We want the rod for a 12 mm air cylinder with 10 mm of stroke, 3,000 a year. Measure from the piston's front face.

Behind it sit the piston, 12.1 mm long with a 4.05 mm bore, and a 3.2 mm high M4 nut tightened to 1 N m. Two O-rings in the piston's bore, between 4.6 and 7.5 mm behind the datum, seal on the rod. With the rod in, the end cap is 17.5 mm behind the datum; it has a 4.5 mm hole on the axis.

In front, the rod runs in a 6 mm lined bush and a 6 mm lip seal, whose lip is 5.7 mm across when free. The seal sweeps from 20.5 to 33.5 mm ahead of the datum, with up to 2 mm of overrun each way. At 44.5 mm a 0.8 mm washer must find a firm seat. An M4 threaded bush, 9.6 mm long and bored out to 4.2 mm over the first 1 mm, clamps it there from the front, and a fitter needs to hold the rod while tightening it. With the rod in, the cylinder's front cap ends 39.5 mm ahead of the datum.

The load is 90 N out and 68 N back. At assembly the lip seal is pushed over the rod from the front.

Two shoulders do the locating, one for the piston and one for the washer, 44.5 mm apart. Both ends are turned down to 4 mm and threaded M4 toward their tips, and the shank between them is ground for bush and seal. 303 stainless turns easily and resists damp air.

The rear stem is 16 mm long. Piston and nut take 15.3 mm, and the end stops 1.5 mm short of the cap, whose 4.5 mm hole takes it in an overrun. Only the stem's last 5.5 mm are threaded, so that the piston's O-rings seal on plain metal. The front thread's stub is 8 mm, of which the washer takes 0.8. Its last 7 mm are threaded, and the thread runs out inside the washer and the bush's wider mouth.

The shank is 5.97 mm, for a running fit in the bush. The seal and its overrun need it up to 35.5 mm. From about 38 mm it drops to a 5.6 mm neck, which slips under the seal's lip at assembly, and a 30° cone then opens the lip gently.

Flats 5 mm across and 4.5 mm long are milled on the neck. They begin at 40 mm, just outside the front cap with the rod in, and a spanner reaches them with the rod out.

The part in CadQuery (millimetres):

```python
"""Piston rod. The piston's shoulder is z = 0; a cone leads the rod seal from the neck onto the shank."""

import math
import cadquery as cq

ROD_D = 6
OVERRUN = 2  # free travel of the piston past the front stop
CONE = 30  # degrees from the axis; lead-in for the rod seal
CARRIAGE_Y = 37.3
CARRIAGE_L = 66
REGISTER = 0.5  # how deep the end of the driven carriage lies in the yoke, the plate ahead of the washer
HALF_L = 4.5
HUB_L = 1.55
STEM_D = 4
STEM_L = 16
NOSE_D = 4
NOSE_L = 8
NECK_D, NECK_L, ROD_AF, FLATS_L = 5.6, 6, 5, 4.5  # the neck passes under the rod seal's lip, and has flats for a 5 mm spanner
ROD_PLAY = 0.03
ROD_TIP = 0.55
FRONT_CAP_Y = 59.5
WASHER_T = 0.8
YOKE_Y = CARRIAGE_Y + CARRIAGE_L - REGISTER
PISTON_L = 2 * (HALF_L + HUB_L)
PISTON_Y = FRONT_CAP_Y - OVERRUN - PISTON_L / 2
SHANK_L = YOKE_Y - WASHER_T - PISTON_Y - PISTON_L / 2  # from shoulder to shoulder
CONE_RUN = 1 / math.tan(math.radians(CONE))


def turned(*outline):
    """Half section (radius, height) of a round piece."""
    return cq.Workplane("XZ").polyline(outline).close()


stem, rod, neck, nose, tip = STEM_D / 2, (ROD_D - ROD_PLAY) / 2, NECK_D / 2, NOSE_D / 2, SHANK_L + NOSE_L
piston_rod = turned(
    (0, -STEM_L), (stem - ROD_TIP, -STEM_L), (stem, ROD_TIP - STEM_L), (stem, 0),
    (rod, 0), (rod, SHANK_L - NECK_L - (rod - neck) * CONE_RUN), (neck, SHANK_L - NECK_L),
    (neck, SHANK_L), (nose, SHANK_L), (nose, tip - ROD_TIP), (nose - ROD_TIP, tip), (0, tip),
).revolve(360, (0, 0, 0), (0, 1, 0))

flats = (
    cq.Workplane("XY", origin=(0, 0, SHANK_L))
    .pushPoints([(side * (ROD_AF + NECK_D) / 2, 0) for side in (-1, 1)])
    .rect(NECK_D, NECK_D)
    .extrude(-FLATS_L)
)

result = piston_rod.cut(flats)
```
